Between a cabinet's flat steel roof and the base of the camera bracket on it there is a 2 mm gap. Neither room light nor a spill on the roof may get through it to the camera port.

Take the port's centre as datum. The port is 58 mm across in both roof and bracket, and nothing may reach into it. The bracket's base is 114 mm square and centred 7 mm towards the front. Two bend-relief slots run 8 mm into its back edge, from 34 to 37 mm either side of the middle. Four steel spacer rings, 10 mm across and 2 mm thick, stand on an 88 mm square about the same centre as the base. The screws clamp through them, so the gap is fixed. The seal should not show beyond the base. It stays dry apart from wiping and the odd spill, and is seldom taken apart. One per cabinet, 300 a year.

Since the spacers carry the clamping force, the seal only has to fill the gap. Soft black closed-cell EPDM foam 3 mm thick, which a spill can't soak through, squeezed to 2 mm, presses on both faces without bending the base.

Its outline is 110 mm square, 2 mm inside the base all round, so it stays out of sight when it spreads. Only in the two slots does 6 mm of it lie open, black under a black bracket and well away from the port. The hole round the port is 62 mm. At the port's own 58 mm the foam would reach into the port: it can shift by its 0.3 mm of play round the spacers, and spreads further when squeezed. The larger hole sets its edge back by 2 mm and still leaves 55 − 7 − 31 = 17 mm of foam behind the port. Four holes of 10.6 mm clear the spacers by 0.3 mm all round; foam caught under a ring would tilt the camera.

The narrowest web, between a spacer's hole and the outer edge, is 55 − 44 − 5.3 = 5.7 mm. That is nearly twice the thickness, so the sheet can be handled without tearing. Laser cutting needs no die for 300 pieces.

CAD program (OpenSCAD, mm):

```openscad
// Base gasket. Closed-cell sponge rubber; the screws clamp through spacers in its holes.

$fn = 96;

BASE = 114;
BASE_X = -7;
BASE_PITCH = 88;
PORT_D = 58;
SETBACK = 2;  // keeps the squeezed foam out of the port
GASKET_T = 3;
SPACER_D = 10;
FIT = 0.3;

function both(size) = [-size / 2, size / 2];

module rounded_square(size, r) {
    offset(r) offset(delta = -r) square(size, center = true);
}

module base_screws() {
    for (x = both(BASE_PITCH), y = both(BASE_PITCH))
        translate([BASE_X + x, y]) children();
}

module gasket() {
    linear_extrude(GASKET_T)
        difference() {
            translate([BASE_X, 0]) rounded_square(BASE - 4, 2);
            base_screws() circle(SPACER_D / 2 + FIT);
            circle(PORT_D / 2 + SETBACK, $fn = 180);
        }
}

gasket();
```
